On rimless glasses this part links the left lens mount to the folding temple. Take the middle of the hinge as datum: x outward, y rearward, z up along the hinge screw.

**Must fit**
- A lens strap's flat weld face, 7.0 × 2.7 mm, centred near (−5.2, −8.9, −0.4), facing outward and 42° upward.
- The temple's eye: 1.0 mm thick, 1.4 mm radius, with a square heel reaching y = −1.6 that needs a face to stop against when open.
- A spring washer on each side of the eye, 2.8 mm across, 0.15 mm thick when squeezed.
- A hinge screw from above: M1.4 × 0.3, 3 mm long under a 2 mm head, with a plain 1.37 mm shank for the first 1.55 mm.

**Must do**
- Let the temple fold inward by 87°.
- Carry 0.8 N pushed outward on the temple 96 mm behind the hinge, without a set.
- Show fine ornament on its outer face, and resist sweat.

Quantity: 10,000 of this hand a year.

The strap is ahead of the hinge and inboard of it, so the part is an arm that runs outward and then back to a forked block. I press it in titanium grade 2, which resists sweat. The dies face the outer side at 45°, so they coin its 0.12 mm grooves, and the block's top and underside have 3.5° of draft.

The fork is milled afterwards, 1.3 mm wide: 1.0 for the eye and 0.15 for each washer. Its floor at y = −1.6 is the opening stop. The block is 3.1 mm high, which leaves 0.9 mm knuckles. That is only three turns of thread, so a 0.4 mm boss under the lower one brings it to 1.3 mm. The screw head sinks 0.5 mm into the upper knuckle.

The arm is thinnest just ahead of the block, about 1.5 mm at a groove and 2.8 mm high: 0.8 × 99 / (2.8 × 1.5² / 6) = 75 MPa before its edges are rounded, well under the 275 MPa yield.

CAD program (FreeCAD, mm):

```python
"""Left end piece."""

from math import asin, cos, degrees, radians, sin, sqrt, tan
import FreeCAD as App
import Part
from FreeCAD import Vector

LENS_W = 49
LENS_GAP = 22
LENS_T = 2.4
LENS_R = 106  # base curve 5
EDGE = LENS_W / 2  # from the middle to each of the two sides that carry a strap
HOLE_IN = 4  # from the edge
TEMPLE_SIDE = (45, 4.3)  # the way the side faces, and the hole's place along it
TILT, WRAP, EDGE_BACK = 6, 3.5, 2.6
FRONT_AT = (0, 0.5, 18.55)
THREAD = 1.4
CLEAR = 1.45
BRACE_T = 0.9
SOFT = 0.25  # edge radius of the metalwork
LINE_W, LINE_DEEP = 0.2, 0.12  # engraving
HINGE_AT, DROOP, SPLAY = (61.8, 12.6, 34), 3.5, 1
CANT = 3  # the screw leans inward, so that a folded temple dips and the other crosses over it
BARREL_R, BLOCK_H, FORK_W, FORK_FLOOR = 1.5, 3.1, 1.3, 1.6
HEAD_SEAT_D, HEAD_SUNK = 2.1, 0.5
BOSS_D, BOSS_H = 2.4, 0.4  # under the lower knuckle, for one diameter of thread
ARM_FRONT = [(-8, -9.8), (-2.1, -8.8), (-0.6, -3.2), (BARREL_R, -2.4)]
ARM_BACK = [(-BARREL_R, -1.5), (-3.8, -6.9), (-8, -8.8)]
ARM_RADII = [4, 2, 0.8, 0.6, 2, 2.4]
ARM_FACING, DRAFT = 45, 3.5  # the grooved face looks forward and outward, and so do the dies
WAIST = [(-13, 1.45), (-10.5, 1.4), (-5.5, 1.2), (-1.5, BLOCK_H / 2)]  # along that face, half the height
GROOVES = [[(-9.3, 0.9), (-5.6, 0.75), (-1.3, 1.1)], [(-8.9, 0.45), (-7.6, 0.35), (-6.2, 0.3)],
           [(-4.4, 0.3), (-2.9, 0.6), (-1.3, 0.65)], [(-3, 0.2), (-2.2, 0.25), (-1.3, 0.2)]]  # arcs in its upper half
ORIGIN, X, Y, Z = (0, 0, 0), Vector(1, 0, 0), Vector(0, 1, 0), Vector(0, 0, 1)


def place(at, axis=Z, angle=0):
    return App.Placement(Vector(*at), App.Rotation(axis, angle))


def strap_place(facing, along):
    """Where a strap sits on the lens: at its hole, with the brace flat on the edge."""
    x, y = along, EDGE - HOLE_IN
    z = sqrt(LENS_R**2 - x**2 - y**2)
    lean = degrees(asin(x / sqrt(x**2 + z**2)))
    return place(ORIGIN, Z, facing - 90) * place((x, y, z - LENS_R), Y, lean)


FRONT = place(FRONT_AT, X, 90 + TILT)
SAG = LENS_R - sqrt(LENS_R**2 - EDGE**2)
LENS = FRONT * place((LENS_GAP / 2, 0, -EDGE_BACK), Y, WRAP) * place((EDGE, 0, SAG + LENS_T / 2))
STRAP = LENS * strap_place(*TEMPLE_SIDE)
BRACE_BACK = place((0, HOLE_IN + BRACE_T, 0), X, -90)  # the face that the end piece is welded to
HINGE = place(HINGE_AT, X, -DROOP) * place(ORIGIN, Z, -SPLAY) * place(ORIGIN, Y, -CANT)
ARM_OUT = Vector(sin(radians(ARM_FACING)), -cos(radians(ARM_FACING)), 0)
ARM_VIEW = place(ORIGIN, Z, ARM_FACING) * place(ORIGIN, X, 90)  # x along the arm, y up, z out of the grooved face


def end_plan():
    heel = (BARREL_R, BARREL_R)
    corners = [(0, BARREL_R), heel, *ARM_FRONT[::-1], *ARM_BACK[::-1], (-BARREL_R, 0)]
    points = [Vector(x, y, -BLOCK_H) for x, y in corners]
    barrel = Part.Arc(
        points[-1], Vector(-BARREL_R / sqrt(2), BARREL_R / sqrt(2), -BLOCK_H), points[0]
    ).toShape()
    outline = Part.Wire([*Part.makePolygon(points).Edges, barrel])
    plan = Part.Face(outline).extrude(Z * (2 * BLOCK_H))
    for corner, radius in zip([*ARM_FRONT[1:], heel, *ARM_BACK[:2]], ARM_RADII):
        at = Vector(*corner, 0)
        edge = min(plan.Edges, key=lambda e: e.CenterOfMass.distanceToPoint(at))
        plan = plan.makeFillet(radius, [edge])
    return plan


def waist_curve(side):
    curve = Part.BSplineCurve()
    curve.interpolate(
        Points=[Vector(x, side * y, -4 * BLOCK_H) for x, y in WAIST],
        InitialTangent=X,
        FinalTangent=X,
    )
    return curve.toShape()


plan = end_plan()

block_side = Part.makePolygon([
    Vector(WAIST[-1][0], BLOCK_H / 2, -4 * BLOCK_H),
    Vector(BLOCK_H, BLOCK_H / 2, -4 * BLOCK_H),
    Vector(BLOCK_H, -BLOCK_H / 2, -4 * BLOCK_H),
    Vector(WAIST[-1][0], -BLOCK_H / 2, -4 * BLOCK_H),
])
tip_x, tip_y = WAIST[0]
tip = Part.LineSegment(
    Vector(tip_x, -tip_y, -4 * BLOCK_H), Vector(tip_x, tip_y, -4 * BLOCK_H)
).toShape()
outline = Part.Wire([waist_curve(1), *block_side.Edges, waist_curve(-1), tip])
waist = Part.Face(outline).extrude(Z * (8 * BLOCK_H))
waist.Placement = ARM_VIEW
end = plan.common(waist)

# the edges in which the upright walls end
walls = [f for f in end.Faces if abs(f.normalAt(0, 0).z) < 0.01]
rims = [e for f in walls for e in f.Edges if abs(e.tangentAt(e.FirstParameter).z) < 0.99]
end = end.makeFillet(SOFT, rims)

# draft on the block's top and underside
reach = BLOCK_H / 2 / tan(radians(DRAFT))
section = [(0, -reach), (-BLOCK_H / 2, 0), (0, reach), (BLOCK_H / 2, 0), (0, -reach)]
dies = Part.Face(Part.makePolygon([Vector(-5 * BLOCK_H, y, z) for y, z in section]))
dies = dies.extrude(X * (10 * BLOCK_H))
dies.Placement = ARM_VIEW
end = end.common(dies)

# grooves along the outer face
core = plan.translated(ARM_OUT * -LINE_DEEP)
for points in GROOVES:
    for side in (1, -1):
        start, middle, stop = [Vector(x, side * y, 0.7) for x, y in points]
        line = Part.Wire([Part.Arc(start, middle, stop).toShape()])
        slot = line.makeOffset2D(LINE_W / 2)
        groove = Part.Face(slot.Wires[0]).extrude(Z * (2 * BLOCK_H))
        groove.Placement = ARM_VIEW
        end = end.cut(groove.cut(core))

# the arm ends at the brace
weld = HINGE.inverse() * STRAP * BRACE_BACK
keep = Part.makeBox(20 * BLOCK_H, 20 * BLOCK_H, 20 * BLOCK_H)
keep.Placement = weld * place((-10 * BLOCK_H, -10 * BLOCK_H, 0))
end = end.common(keep)

end = end.fuse(Part.makeCylinder(BOSS_D / 2, BLOCK_H / 2 + BOSS_H, Vector(0, 0, -(BLOCK_H / 2 + BOSS_H))))

# the fork
end = end.cut(
    Part.makeBox(4 * BARREL_R, 4 * BARREL_R, FORK_W, Vector(-2 * BARREL_R, -FORK_FLOOR, -FORK_W / 2))
)

# the screw
end = end.cut(Part.makeCylinder(CLEAR / 2, BLOCK_H))
end = end.cut(Part.makeCylinder(HEAD_SEAT_D / 2, BLOCK_H, Vector(0, 0, BLOCK_H / 2 - HEAD_SUNK)))
result = end.cut(Part.makeCylinder(THREAD / 2, BLOCK_H, Vector(0, 0, -BLOCK_H)))
Part.show(result)
```
